A servo below a robot's neck turns the column above it, and this shaft joins the two. Heights are in mm from the neck's rocking axis.
- It runs in a brass tube of 8 mm bore, from -10 to +30, and is put in from below.
- Servo: an upright splined shaft, 5.94 across, 25 teeth, that ends at -14.5. The servo's collar ends at -18.5. The servo must carry no weight.
- Column: slides on from above, with an 8 mm bore from 31.6 to 46. A 4 mm cross pin at 39 joins it to the shaft. The column rests on a washer on the tube.
- Load: 1.1 N m of torque, and 0.9 N m of bending where the shaft leaves the tube.
- It turns ±45° in grease. Five a year.

Stainless steel 303 turns well and is harder than the brass tube it runs in. The journal is 7.94 mm, 0.06 under the bore. Bending at the tube's mouth gives 900 N mm / 49 mm³ = 18 MPa, and the torque 11 MPa. The 4 mm hole for the cross pin leaves only 14 mm³ in its weaker direction: even the full bending gives 900 / 14 = 64 MPa there, and the torque about 20 MPa. The steel yields at about 200 MPa, so an 8 mm bar is ample.

The head must fit between the servo's collar and the tube. It is 7.4 mm long and stays 0.7 mm off the one and 0.4 mm off the other. So the shaft hangs from its cross pin, and no weight reaches the servo.

The socket in the head is broached with 25 teeth, 4 mm deep, and above its 0.3 mm lead-in it grips 3 mm of the spline with 0.04 mm of play. Its 5.5 mm pilot goes 1.5 mm deeper to take the broach's chips. The head is 14 mm across, which leaves 4 mm of wall round the teeth. The shaft ends at 45, 1 mm short of the bottom of the column's bore.

CAD program (build123d, mm):

```python
"""Spindle. Runs in the neck tube; its head sits on the turn servo's spline, and is free along it."""

import math
from build123d import *

CROSS_FLAT = 10
RUN_PLAY = 0.06
LEAD_IN = 0.5
MOUTH = 0.3
STRAP_T = 2
DECK_Z = -26
TUBE_D = 14
SPINDLE_D, SPINDLE_TOP, SPINDLE_PLAY = 8, 45, 0.4
SOCKET_DEPTH, SOCKET_PLAY, SOCKET_LIFT, CHIP_ROOM = 4, 0.04, 0.7, 1.5  # the splined socket, and its height over the servo
HOOK_Z = 39
HOOK_D = 4
STANDARD = dict(case=(-10, 30.4), width=19.6, bottom=-28, top=9.5, lugs=(-17, 37.4), lug=2.5, holes=[(x, y) for x in (-13.8, 34.2) for y in (-5, 5)], hole=3.4,
                cap=(13, 11), shaft=6, spline=15, screw=3, hub=11, face=16, arm=(11.5, 15), tip=8, pins=(11, 16), pin=3, lead=0, notch=(2.5, 4.5), torque=1.1, speed=300, amps=1.5, fuse=0.75)
SPLINE_TEETH = 25
SPLINE_DEPTH = 0.25
HIGH = (Align.CENTER, Align.CENTER, Align.MAX)
X, Y, Z = Vector(1, 0, 0), Vector(0, 1, 0), Vector(0, 0, 1)
FLIP = Rot(180, 0, 0)


def frame(origin, z, x=None):
    """A place with its z and x axes along the given ways."""
    return Plane(origin=origin, x_dir=x, z_dir=z).location


def polar(centre, radius, degrees):
    return centre[0] + radius * math.cos(math.radians(degrees)), centre[1] + radius * math.sin(math.radians(degrees))


TURN_LUG_Z = DECK_Z - STRAP_T / 2 - STANDARD["lug"]


def turned(profile, axis=Axis.Z):
    """Revolves a profile of (radius, length) about x, y or z, in the part being built."""
    with BuildSketch(Plane(origin=(0, 0, 0), x_dir=axis.direction, z_dir=Y if axis != Axis.Y else Z)) as section:
        Polygon(*[(along, radius) for radius, along in profile], align=None)
    revolve(section.sketch, axis=axis)


def bore(places, d, depth, mode=Mode.SUBTRACT, rise=0):
    """A hole from each place down its z axis; with Mode.ADD a boss."""
    with Locations(*[place * Pos(0, 0, rise) for place in places]):
        Cylinder(d / 2, depth + rise, align=HIGH, mode=mode)


def mouth(places, d, size=MOUTH):
    """The lead-in of a bore."""
    with Locations(*places):
        Cone(d / 2 - MOUTH, d / 2 + size, MOUTH + size, align=HIGH, mode=Mode.SUBTRACT)


def serration(kind, play=0):
    """The corners of a servo's spline."""
    radius = (kind["shaft"] - RUN_PLAY + play) / 2
    return [polar((0, 0), radius - SPLINE_DEPTH * (k % 2), 180 * k / SPLINE_TEETH) for k in range(2 * SPLINE_TEETH)]


def splined(kind, low, high, mode, play=0):
    with BuildSketch(Plane.XY.offset(low)) as teeth:
        Polygon(*serration(kind, play), align=None)
    extrude(teeth.sketch, high - low, dir=Z, mode=mode)


SPINDLE_R, SPINDLE_HEAD = (SPINDLE_D - RUN_PLAY) / 2, (TURN_LUG_Z + STANDARD["cap"][1] + SOCKET_LIFT, -CROSS_FLAT - SPINDLE_PLAY)
SPINDLE_PROFILE = [(0, SPINDLE_HEAD[0]), (TUBE_D / 2, SPINDLE_HEAD[0]), (TUBE_D / 2, SPINDLE_HEAD[1]), (SPINDLE_R, SPINDLE_HEAD[1]), (SPINDLE_R, SPINDLE_TOP - LEAD_IN), (SPINDLE_R - LEAD_IN, SPINDLE_TOP), (0, SPINDLE_TOP)]
SOCKET_PILOT, HOOK_HOLE = 5.5, frame((TUBE_D / 2, 0, HOOK_Z), X)

with BuildPart() as spindle:
    turned(SPINDLE_PROFILE)
    bore([frame((0, 0, SPINDLE_HEAD[0]), -Z)], SOCKET_PILOT, SOCKET_DEPTH + CHIP_ROOM)
    splined(STANDARD, SPINDLE_HEAD[0], SPINDLE_HEAD[0] + SOCKET_DEPTH, Mode.SUBTRACT, SOCKET_PLAY)
    mouth([Pos(0, 0, SPINDLE_HEAD[0]) * FLIP], SOCKET_PILOT)
    bore([HOOK_HOLE], HOOK_D, TUBE_D)

result = spindle.part
```
